A battery pack of 88 g lies in a well in the underside of a floor robot and must not rattle as the robot drives over joints and sills. The pack is two round cells of 19 mm diameter side by side, 37 mm wide and 68 mm long over all, so its top is flat only over the 18 mm between the cells' centre lines; a door holds it from below, and 1.5 mm remain between its top and the well's flat roof. Owners change the pack through the door, the pack gets warm in use, and 50,000 robots are built a year.

Something soft has to fill 1.5 mm and keep pressing after many jolts. A 2 mm foam pad is squeezed by 0.5 mm, a quarter of its thickness, which takes up the tolerance of pack and door without making the door hard to close.

The pad is 16 mm wide, so it stays within the 18 mm flat between the cells and presses evenly. At 56 mm long it stops 6 mm short of each end of the pack. Over its 890 mm² an upward jolt as large as the pack's weight, 0.86 N, is only about 1 kPa, so a soft foam will do.

It is die cut from self-adhesive sheet and stuck to the roof of the well. There it stays put when the owner changes the pack. The corners are rounded by 2 mm, so they don't lift.

CAD program (OpenSCAD, mm):

```openscad
// Battery pad.

$fn = 96;

size = [16, 56];
thickness = 2;
corner_r = 2;

// A rectangle about the origin, with rounded corners.
module patch(size, r) {
    offset(r = r)
        square([size[0] - 2 * r, size[1] - 2 * r], center = true);
}

linear_extrude(height = thickness)
    patch(size, corner_r);
```
